- One quarter of a square lantern roof with hollow, old-fashioned sides; 12,000 a year.
- Datum: the lantern's vertical axis and the underside of the roof.
- Top: joins the edge of a flat aluminium plate, 114.6 mm square and 3 mm thick, whose upper face is at height 134 mm.
- Sides: meets its two equal neighbours along the diagonals, in a closed, smooth corner.
- Bottom: lies on a flat plate 236 mm square, held to it by an M4 screw from below, 100 mm from the axis. The screw needs a thread here.
- Below the plate hangs a cage 239 mm square; drips must fall outside it. The roof may be 270 mm square at most.
- Load: about 27 N down at the screw.
- The shop has no deep-drawing press. Damp air.

Without a deep draw, the roof is built from four flat blanks, each rolled, folded and welded to the next. The sheet is 1.2 mm 5052-H32 aluminium, which matches the top plate for welding.

From the top the face drops straight for 12 mm, then sweeps out in one arc of R118 through 57°. A single radius can be rolled in one setting. A 21 mm flat leads to the eaves, and an 11.5 mm skirt hangs at 130 mm from the axis, which makes the roof 260 mm square.

The skirt stands out that far for the drips. The fold under it has an outer radius of 2.4 mm, so water hangs from its lowest line, 127.6 mm from the axis and 8 mm outside the cage. A skirt at 120.5 mm, itself 1 mm outside the cage, would drip from 118.1 mm and wet the cage, 1.4 mm inside its edge.

The blank carries its mitres. Neighbours meet at their inner edges with a small root gap, so the outer corner is an open vee for the weld, which is then dressed.

A 37.5 mm flange returns inwards at the bottom and takes a clinch nut in a 5.4 mm hole, since 1.2 mm sheet is too thin for a tapped M4. The nut goes in before the flange is folded. At 27 N the flange bends with 27 × 30 = 810 N·mm, little for its width.

The model, in CadQuery:

```python
"""Roof face. The origin is on the lantern's axis, 268 mm below the underside of the roof."""

from math import cos, radians, sin, tan
import cadquery as cq

CAGE_H = 266.5
EAVES, CROWN, SKIRT, NECK, ROOF_Z, SWEEP_ANGLE = 130, 58.5, 11.5, 12, 402, 57  # the skirt's fold drips outside the cage
ROOF_T = 1.2
ROOF_R = 1.2
ROOF_FLANGE = 37.5
HIP_GAP = 0.1
PLATE_T = 1.5
PLATE_SCREW_AT = 100
CLINCH_HOLE = 5.4
ROOF_FOOT = CAGE_H + PLATE_T
SWEEP, FALL, REACH = radians(SWEEP_ANGLE), ROOF_Z - NECK - ROOF_FOOT - SKIRT, EAVES - CROWN
SWEEP_R = (FALL * sin(SWEEP) - REACH * cos(SWEEP)) / (1 - cos(SWEEP))


def hollow(angle):
    """A point (y, z) on the inside of the hollow sweep, at an angle below the neck."""
    r = SWEEP_R + ROOF_T
    return (-CROWN - SWEEP_R + r * cos(angle), ROOF_Z - NECK - r * sin(angle))


def roof_space():
    """The space behind a roof face, bounded by its inside from the top down to the return flange."""
    return (
        cq.Workplane("YZ")
        .moveTo(ROOF_T - CROWN, ROOF_Z)
        .lineTo(*hollow(0))
        .threePointArc(hollow(SWEEP / 2), hollow(SWEEP))
        .lineTo(ROOF_T - EAVES, ROOF_FOOT + SKIRT - ROOF_T * tan(SWEEP / 2))
        .lineTo(ROOF_T - EAVES, ROOF_FOOT + ROOF_T)
        .lineTo(ROOF_FLANGE - EAVES, ROOF_FOOT + ROOF_T)
        .lineTo(-50, 300)
        .close()
        .extrude(EAVES, both=True)
        .edges("|X and <Y")
        .fillet(ROOF_R)
    )


# mitres, with a root gap
quarter = (
    cq.Workplane("XY", origin=(0, -HIP_GAP, 0))
    .polyline([(0, 0), (-2 * EAVES, -2 * EAVES), (2 * EAVES, -2 * EAVES)])
    .close()
    .extrude(ROOF_Z + 1)
)

# the skin faces outwards; the mitres and the back of the space face +y
skin = roof_space().intersect(quarter).faces().filter(lambda f: f.normalAt().y < 0.1)
first, *others = [f.thicken(ROOF_T) for f in skin.vals()]
face = cq.Workplane(obj=first.fuse(*others).clean())

clinch_hole = (
    cq.Workplane("XY", origin=(0, -PLATE_SCREW_AT, ROOF_FOOT - 1))
    .circle(CLINCH_HOLE / 2)
    .extrude(ROOF_T + 2)
)

result = face.cut(clinch_hole)
```
